At the tip of a crane arm the hoist rope turns down over a sheave held between two side plates. Design the one that also carries the small fittings. Datum: the lower corner of the arm's end, x outward, z up, in mm.
- Arm: box section 100 deep, 50 wide, 4 mm walls; this plate continues one side wall.
- Sheave: 108 across, axle at (195, 175). The axle's 20 mm collar must pass through and bear here.
- Rope keeper: 10 mm rod, M5 thread in its end, at (195, 235).
- Cord hanger: underneath from z = 115, held by M4 screws at (237, 124) and (251, 124).
- A coiled cord 92 across hangs below the hanger, centred on x = 245; keep clear of it.
- Load at the axle in the proof test: 0.73 kN, 45° down and back toward the arm.
- 120 yearly, welded and painted.

A flat plate in line with the arm's wall carries the load straight into it, so this is laser-cut from 4 mm S235, the wall's own thickness. The axle's collar presses on the hole with 730 / (20 × 4) = 9 MPa.

The outline starts 100 mm deep at the arm and cranks upward. Its lower edge runs level for 89 mm, then rises at 55° to z = 115. It reaches that height at x = 170, and the cord's coil begins at x = 199, so the cord hangs clear. The upper edge rises at 51° to z = 243, above the sheave and the keeper. The plate ends at x = 262.

The axle's hole is 20.4 mm, so that the collar passes through. The keeper has a 5.5 mm hole and the hanger two of 4.5 mm. All are cut with the outline, so the fittings are placed without drilling after welding.

The part in CadQuery (millimetres):

```python
"""Nose cheek. Keeper and hanger are screwed to this cheek alone, so that nothing has to match the welded fork's width. Drawn flat: the brief's z is y here, and the thickness runs along z."""

from math import radians, tan
import cadquery as cq

OUTER_REACH = 1200
CLEAR = {3: 3.4, 4: 4.5, 5: 5.5, 6: 6.6, 8: 9, 10: 11, 16: 18}  # ISO 273 holes
SHEET = 4  # the cheek's thickness
OUTER_H = 100
OUTER_BOTTOM = 2400
NOSE_X, NOSE_L, NOSE_H, NOSE_CHIN, NOSE_FLAT, CHIN_ANGLE, BROW_ANGLE = 955, 262, 243, 115, 89, 55, 51
SHEAVE_PITCH = 100
SHEAVE_Z = 2575
SHEAVE_X = OUTER_REACH - SHEAVE_PITCH / 2
SPACER_D = 20
KEEPER_Z = 2635
HANGER_SCREWS = (-8, 6)
HANGER_SCREW_Z = 9


def make_far_cheek():
    chin = NOSE_FLAT + NOSE_CHIN / tan(radians(CHIN_ANGLE))
    brow = (NOSE_H - OUTER_H) / tan(radians(BROW_ANGLE))
    return (
        cq.Workplane("XY")
        .polyline([(0, 0), (NOSE_FLAT, 0), (chin, NOSE_CHIN), (NOSE_L, NOSE_CHIN), (NOSE_L, NOSE_H), (brow, NOSE_H), (0, OUTER_H)])
        .close()
        .extrude(SHEET)
        .edges("|Z and (not <X)")
        .fillet(2)
        .faces(">Z")
        .workplane(origin=(0, 0, SHEET))
        .pushPoints([(SHEAVE_X - NOSE_X, SHEAVE_Z - OUTER_BOTTOM)])
        .hole(SPACER_D + 0.4)
    )


cheek = (
    make_far_cheek()
    .faces(">Z")
    .workplane(origin=(0, 0, SHEET))
    .pushPoints([(SHEAVE_X - NOSE_X, KEEPER_Z - OUTER_BOTTOM)])
    .hole(CLEAR[5])
    .faces(">Z")
    .workplane(origin=(0, 0, SHEET))
    .pushPoints([(OUTER_REACH - NOSE_X + x, NOSE_CHIN + HANGER_SCREW_Z) for x in HANGER_SCREWS])
    .hole(CLEAR[4])
)

result = cheek
```
